We need the shaft that joins a slow motor to a tool drive below it: 9.5 N m at 320 rpm. Heights are from its lower end.
- Drive dog: bore 20, top at 28, key 6 x 6 x 20 centred at 14, held by an M6 end screw.
- Bearing 25 x 47 x 12 at 28 to 40, then a 2 mm support ring of bore 25.
- A tunnel of bore 36 surrounds the shaft from 55 to 331.
- Lip seal for a 28 shaft at 357 to 364.
- Lock nut M30 x 1.5 at 371 to 383, clamping an angular pair of bore 30 at 383 to 415.
- Rotor core, bore 34, shrunk on at 475 to 635; key 10 x 8 x 50 centred at 555.
- Upper bearing, bore 25, at 687 to 702.
- Encoder, bore 12, at 714 to 767.

Run-out matters: the rotor's air gap is 0.35 mm. We build 150 a year.

Everything has to slide on from one end or the other, so the largest diameter, 39 mm, sits between bearing pair and rotor and is the shoulder for both. From there the shaft steps down each way, over 767 mm in all.

Strength isn't the limit. At the dog's keyway a core of about 16.5 mm is left, and 9.5 N m gives 16 x 9,500/(3.14 x 16.5³) = 11 MPa. The long middle is 28 mm, which keeps 4 mm of air all round in the tunnel and is also the seal's diameter.

I turn it from 42CrMo4 against a tailstock, because it is long and thin, then mill both keyways on the same side. The seal land is hardened against wear by the lip. It, the rotor seat and the bearing seats are ground last, all on the same two centres, so that the rotor runs true in its gap. A plain M6 hole would ride on its sharp edge, and a blank 12 mm end would give the tailstock no hold. So the M6 hole has a 60° mouth 9.6 mm wide, which is 3.1 mm deep and leaves 14.9 of its 18 mm of thread, and the 12 mm end has a 60° centre 5.3 mm wide. A 3 mm groove, 27.6 across, separates the M30 thread from the ground seat. The step at 42 is only 1.5 mm high, which the support ring widens for the bearing.

The model, in build123d:

```python
"""Shaft."""

from build123d import *

DOWN = (Align.CENTER, Align.CENTER, Align.MAX)
CUT = Mode.SUBTRACT
EDGE = 0.5
SNUG = 0.02
FIT = 0.04
TIGHT = 0.012
G18, G14 = 9.73, 13.16  # pipe threads G1/8 and G1/4
PITCH = {3: 0.5, 4: 0.7, 5: 0.8, 6: 1, 8: 1.25, 10: 1.5, 16: 1.5, 20: 1.5, G18: 0.907, G14: 1.337}
CORE = {3: 2.5, 4: 3.3, 5: 4.2, 6: 5, 8: 6.8, 10: 8.5, 16: 14.5, 20: 18.5, G18: 8.8, G14: 11.8}
B7206 = (30, 62, 16)
B6205 = (25, 52, 15)
B6005 = (25, 47, 12)
SHAFT_SEAL = (28, 40, 7)
SHAFT_NUT = (30, 45, 12)
SUPPORT_RING = (25, 35, 2)  # DIN 988 SS, widens the shaft's shoulder for the nose bearing
ROTOR_KEY, DOG_KEY = (10, 8, 50, 5), (6, 6, 20, 3.5)  # DIN 6885: width, height, length, depth in the shaft
NOSE_H = 45
COUPLING_H = 57
DRUM_H = 131
DRUM_RIM = 4
CASE_H = 97
LID_T = 9.5
FLANGE_T = 7.5
COLLAR_H = 32
Z_BRACKET = NOSE_H + COUPLING_H
Z_DRUM = Z_BRACKET + 31
Z_NECK = Z_DRUM + DRUM_H + DRUM_RIM
Z_LID = Z_NECK + CASE_H
Z_FLANGE = Z_LID + LID_T
Z_MOTOR = Z_FLANGE + FLANGE_T + COLLAR_H
STACK = 160
STACK_AT = 80
SHIELD_AT = 305
DEEP = {3: 7, 4: 9, 5: 12, 6: 18, 8: 18, 10: 20, G18: 8.5, G14: 12.5}  # depth of blind threads
SHIELD_T = 12
WAVE_H = 2.4
WAVE_SEAT = 4.4
ENCODER_H = 46
ENCODER_BORE = 12
ROTOR_SEAT = 34
PAIR_AT = -12
PAIR_TOP = PAIR_AT + 2 * B7206[2]
Z_DOG = 7
DOG_H = 40
DOG_BORE = 20
DOG_FLOOR = 11
Z_SHAFT = Z_DOG + DOG_FLOOR + 1
RISE = Z_MOTOR - Z_SHAFT
TOP_BEARING_AT = SHIELD_AT + WAVE_SEAT - WAVE_H - B6205[2]
SHAFT_THREAD = (RISE + PAIR_AT - SHAFT_NUT[2] - 2, RISE + PAIR_AT + 1)  # M30 x 1.5
SHAFT_RELIEF = (27.6, SHAFT_THREAD[1], 3)
SHAFT_OUT = [(DOG_BORE - SNUG, Z_DOG + DOG_H - Z_SHAFT + 1), (B6005[0], Z_DOG + DOG_H - Z_SHAFT + B6005[2] + SUPPORT_RING[2]), (SHAFT_SEAL[0], SHAFT_THREAD[0]),
             (SHAFT_NUT[0], SHAFT_THREAD[1]), (B7206[0] + TIGHT, RISE + PAIR_TOP), (39, RISE + STACK_AT), (ROTOR_SEAT + FIT, RISE + STACK_AT + STACK), (31, RISE + TOP_BEARING_AT),
             (B6205[0] + TIGHT, RISE + SHIELD_AT + 4), (ENCODER_BORE - SNUG, RISE + SHIELD_AT + SHIELD_T + ENCODER_H + 9)]
ROTOR_KEY_AT, DOG_KEY_AT = RISE + STACK_AT + STACK / 2, 14
KEYWAYS = [(ROTOR_KEY, ROTOR_SEAT, ROTOR_KEY_AT), (DOG_KEY, DOG_BORE, DOG_KEY_AT)]
SCREW_CENTRE, TOP_CENTRE, TOP_PILOT = 9.6, 5.3, (2.5, 5.5)  # for turning and grinding: widths at the end faces; pilot hole's diameter and depth


def contour(steps, z=0, way=1):
    """Radii and heights along a row of (diameter, upper end[, chamfer[, its length]]); way is -1 in a bore."""
    points, sizes = [], [None, *[s[0] for s in steps], None]
    for (d, top, *own), below, above in zip(steps, sizes, sizes[2:]):
        r, edge, lead = d / 2, (own or [EDGE])[0], (own or [EDGE])[-1]
        low, high = (d and (other is None or way * (d - other) >= 2 * edge) for other in (below, above))
        points += [(r - way * edge, z), (r, z + lead)] if low else [(r, z)]
        points += [(r, top - lead), (r - way * edge, top)] if high else [(r, top)]
        z = top
    return points


def turned(outside, inside=None, start=0, grooves=(), recesses=()):
    """A body of revolution, with grooves outside and recesses in its bore."""
    with BuildPart() as body:
        with BuildSketch(Plane.XZ):
            Polygon(*contour(outside, start), *contour(inside or [(0, outside[-1][1])], start, -1)[::-1], align=None)
            for d, z, width, side in [(*g, Align.MIN) for g in grooves] + [(*g, Align.MAX) for g in recesses]:
                with Locations((d / 2, z)):
                    Rectangle(8, width, align=(side, Align.MIN), mode=CUT)
        revolve(axis=Axis.Z)
    return body.part


def below(points, z):
    return [Pos(x, y, z) * Rot(180, 0, 0) for x, y in points]


def facing(point, way, x_way=None):
    return Plane(point, x_dir=x_way or (0, 0, 1), z_dir=way).location


def holes(places, d, depth):
    with Locations(*places):
        Cylinder(d / 2, depth, align=DOWN, mode=CUT)


def tapped(places, size):
    holes(places, size, DEEP[size])
    holes(places, CORE[size], DEEP[size] + 3 * PITCH[size])


def centred(places, d):
    """A 60 degree centre, d wide at the face; its tip lies within the hole behind it."""
    with Locations(*places):
        Cone(0, d / 2, d * 3 ** 0.5 / 2, align=DOWN, mode=CUT)


with BuildPart() as shaft:
    add(turned(SHAFT_OUT, grooves=[SHAFT_RELIEF]))
    for (width, _, length, depth), d, z in KEYWAYS:
        with BuildSketch(facing((d / 2 - depth, 0, z), (1, 0, 0))):
            SlotOverall(length, width)
        extrude(amount=2 * depth, mode=CUT)
    tapped(below([(0, 0)], 0), 6)
    centred(below([(0, 0)], 0), SCREW_CENTRE)
    top_end = [Pos(0, 0, SHAFT_OUT[-1][1])]
    holes(top_end, *TOP_PILOT)
    centred(top_end, TOP_CENTRE)

result = shaft.part
```
